- Dust box of a floor robot: lifts out upward, holds at least 0.3 litres, shows how full it is, and can't go in backwards.
- Datum: robot centre on the floor; x forward, z up (mm).
- Well: floor at z 12, sides at y ±81.75, rear corners of 20.75 radius. Each side has a slot for the box's lug and the cover's catch, 13 wide at x -27, from the top down to z 47.5. The robot's lid leaves room up to z 66 for the box.
- Foam seals, 3 thick, want a gap of about 2.15: in front on a wall at x 14.7, behind on one at x -69.
- Air enters in front, y ±35, z 25 to 40, past a rubber flap that hangs inside the box and keeps the dust in, and leaves behind, y ±42, z 54.5 to 62.
- Filter tray: underside at z 42.5, needs support near its corners.
- Cover: sits on the rim; its two catches, 10 wide, at x -27 hook under z 52. The carrying handle is on the cover: about 10 N with a jerk.
- 100,000 a year.

Clear ABS shows the dirt and survives being knocked against a waste bin. The box is moulded open at the top, with a slide at each end for the air ports.

It fills the well: x -67 to 13.1, y ±81, z 12 to 66, with 1.6 mm walls. Below the tray that gives 118 cm² × 28.9 mm = 0.34 litres.

The rear corners have a 20 mm radius and the front ones 8. Turned round, the front corners would foul the well's rounder ones by about 4 mm, so the box goes in one way only.

All walls lean 1 degree. The box leaves its mould easily, and the seals loosen a little as it rises. Inside, the floor's edge is rounded by 1 mm, so dust falls out.

Four ribs carry the tray at z 42.5. On each side a lug, 10 wide and 0.9 proud, ends at z 52 for the cover's catch. At 5 N each, the lugs are lightly loaded.

The part in CadQuery (millimetres):

```python
"""Bin."""

import cadquery as cq

SIDES = (1, -1)  # left, right
WALL = 2.0
FILLET = WALL / 2
MOUTH_Y, MOUTH_Z = 35, (25, 40)
BIN_X, BIN_Y, BIN_Z, BIN_R, BIN_WALL, BIN_DRAFT = (-67, 13.1), 81, (12, 66), (20, 8), 1.6, 1
TRAY_Z = (42.5, 53)
OUTLET_Y = 42
OUTLET_Z = (54.5, 62)
HANDLE_AT = (-27, 70.4)
TAB_L = 14
TAB_W = 10
TAB_LUG = 0.9


def both(points):
    """Places on the left, and their twins on the right."""
    return [(x, side * y) for x, y in points for side in SIDES]


def downward(x, z):
    """A workplane at height z that extrudes down."""
    return cq.Workplane(cq.Plane(origin=(x, 0, z), xDir=(1, 0, 0), normal=(0, 0, -1)))


def bin_plan(grow=0):
    """Its rear corners are rounder than its front ones, so that the bin goes into its well one way only."""
    rear, ahead = BIN_R
    return (
        cq.Sketch()
        .rect(BIN_X[1] - BIN_X[0] + 2 * grow, 2 * (BIN_Y + grow))
        .vertices("<X")
        .fillet(rear + grow)
        .reset()
        .vertices(">X")
        .fillet(ahead + grow)
        .reset()
    )


def cup(start, end, radius, grow=0):
    """A drafted prism whose far end is rounded."""
    return (
        downward(sum(BIN_X) / 2, start)
        .placeSketch(bin_plan(grow))
        .extrude(start - end, taper=BIN_DRAFT)
        .faces("<Z")
        .edges()
        .fillet(radius)
    )


def window(x, depth, half_width, heights, radius):
    """A cutter along x with rounded corners."""
    low, high = heights
    return (
        cq.Workplane("YZ", origin=(x, 0, (low + high) / 2))
        .rect(2 * half_width, high - low)
        .extrude(depth)
        .edges("|X")
        .fillet(radius)
    )


def make_bin():
    low, top = BIN_Z
    box = cup(top, low, FILLET + BIN_WALL).cut(cup(top, low + BIN_WALL, FILLET, grow=-BIN_WALL))

    # the tray rests on these
    rib_y = BIN_Y - (1.4 + 6) / 2
    ribs = (
        cq.Workplane("XY", origin=(0, 0, low + 1))
        .pushPoints(both([(BIN_X[0] + 22, rib_y), (BIN_X[1] - 16, rib_y)]))
        .rect(1.6, 6 - 1.4)
        .extrude(TRAY_Z[0] - low - 1, taper=0.5)
    )
    box = box.union(ribs)

    box = box.cut(window(BIN_X[1] - 4, 5, MOUTH_Y, MOUTH_Z, 3))
    box = box.cut(window(BIN_X[0] - 1, 5, OUTLET_Y, OUTLET_Z, 2))

    catches = (
        downward(0, top)
        .pushPoints(both([(HANDLE_AT[0], BIN_Y + (TAB_LUG - 1) / 2)]))
        .rect(TAB_W, 1 + TAB_LUG)
        .extrude(TAB_L, taper=0.5)
    )
    return box.union(catches)


result = make_bin()
```
